- In a robot's base, this part spans a turning belt pulley. It holds the cable tube that passes down through the pulley, a circuit board and a cable clamp.
- Datum: tube axis and the tops of four posts; x points rearward.
- Posts: M4 threads at x = 0 and 34, y = ±40. The pulley ends 3 mm below their tops.
- Tube: 27 mm outside, with a 44 mm flange on top and two M3 screws at y = ±18. Its far end runs in a close bore, so its position must be adjustable slightly.
- Board: 44 × 84 mm, M3 spacers at x = −57 and −21, y = ±38.
- Clamp: 68 × 10 mm, facing forward, with M3 screws at y = ±30, 58 mm up.
- Motor: its plate comes forward to x = 56; a plug overhangs it from 76 mm up.
- Housing: front panel at x = −64.
- Loads: cable pull only. 200 a year.

One bent sheet joins the three jobs: a level deck for tube and board, and an upright for the clamp. I use 4.76 mm aluminium 5052, which bends without cracking at a 7.5 mm inside radius and gives M3 threads 1.6 diameters of depth. It is laser-cut, drilled and tapped, bent and tumbled.

The deck is 94 mm wide and starts at x = −62, 2 mm behind the front panel. The upright is 68 mm wide, as the clamp is. Its back stands at x = 55, just ahead of the motor's plate, and it ends 66 mm up, under the plug.

A 27.3 mm hole passes the tube, whose flange rests on the deck. The post holes are 4.5 mm for M4, so the fitter can shift the bridge by a quarter of a millimetre until the tube's far end runs free. A 28 × 60 mm window lies under the board.

CAD program (CadQuery, mm):

```python
"""Tube bridge."""

import cadquery as cq


def both(*places):
    """Each place and its mirror image across the plane y = 0."""
    return [(x, side * y) for x, y in places for side in (1, -1)]


def shifted(places, x):
    return [(a + x, b) for a, b in places]


CLEAR = {3: 3.4, 4: 4.5, 5: 5.5, 6: 6.6, 8: 9.0}
THICK_T = 4.76
BRIDGE_POSTS = both((0, 40), (34, 40))
BRIDGE_X, BRIDGE_BEND, BRIDGE_H, BRIDGE_CLAMP = 55, 7.5, 66, 58  # the upright: its back, inner radius, height, and height of its clamp
TUBE_D = 27
TUBE_SCREWS = both((0, 36 / 2))
BASE_BOARD_X = -39
BASE_BOARD_HOLES = both((-18, 38), (18, 38))
CLAMP_PITCH = 60
CLAMP_SIZE = (68, 10, 15)

BRIDGE_THREADS = TUBE_SCREWS + shifted(BASE_BOARD_HOLES, BASE_BOARD_X)
BRIDGE_FRONT, BRIDGE_ROOT, BRIDGE_W = -62, BRIDGE_X - THICK_T - BRIDGE_BEND, 94
BRIDGE_CLAMP_THREADS = [(side * CLAMP_PITCH / 2, BRIDGE_CLAMP) for side in (1, -1)]  # in the upright, as (y, z)

window = (
    cq.Workplane("XY", origin=(BASE_BOARD_X, 0, 0))
    .rect(28, 60)
    .extrude(THICK_T)
    .edges("|Z")
    .fillet(5)
)

plate = (
    cq.Workplane("XY", origin=((BRIDGE_FRONT + BRIDGE_ROOT) / 2, 0, 0))
    .rect(BRIDGE_ROOT - BRIDGE_FRONT, BRIDGE_W)
    .extrude(THICK_T)
    .edges("|Z")
    .fillet(5)
    .cut(window)
    .faces(">Z")
    .workplane(origin=(0, 0, THICK_T))
    .hole(TUBE_D + 0.3)
    .faces(">Z")
    .workplane(origin=(0, 0, THICK_T))
    .pushPoints(BRIDGE_POSTS)
    .hole(CLEAR[4])
    .faces(">Z")
    .workplane(origin=(0, 0, THICK_T))
    .pushPoints(BRIDGE_THREADS)
    .hole(3)
)

upright = (
    cq.Workplane("XZ")
    .moveTo(BRIDGE_ROOT - 1, 0)
    .lineTo(BRIDGE_ROOT, 0)
    .tangentArcPoint((BRIDGE_X, BRIDGE_BEND + THICK_T), relative=False)
    .lineTo(BRIDGE_X, BRIDGE_H)
    .lineTo(BRIDGE_X - THICK_T, BRIDGE_H)
    .lineTo(BRIDGE_X - THICK_T, BRIDGE_BEND + THICK_T)
    .tangentArcPoint((BRIDGE_ROOT, THICK_T), relative=False)
    .lineTo(BRIDGE_ROOT - 1, THICK_T)
    .close()
    .extrude(CLAMP_SIZE[0] / 2, both=True)
    .faces(">X")
    .workplane(origin=(BRIDGE_X, 0, 0))
    .pushPoints(BRIDGE_CLAMP_THREADS)
    .hole(3, THICK_T)
)

result = plate.union(upright)
```
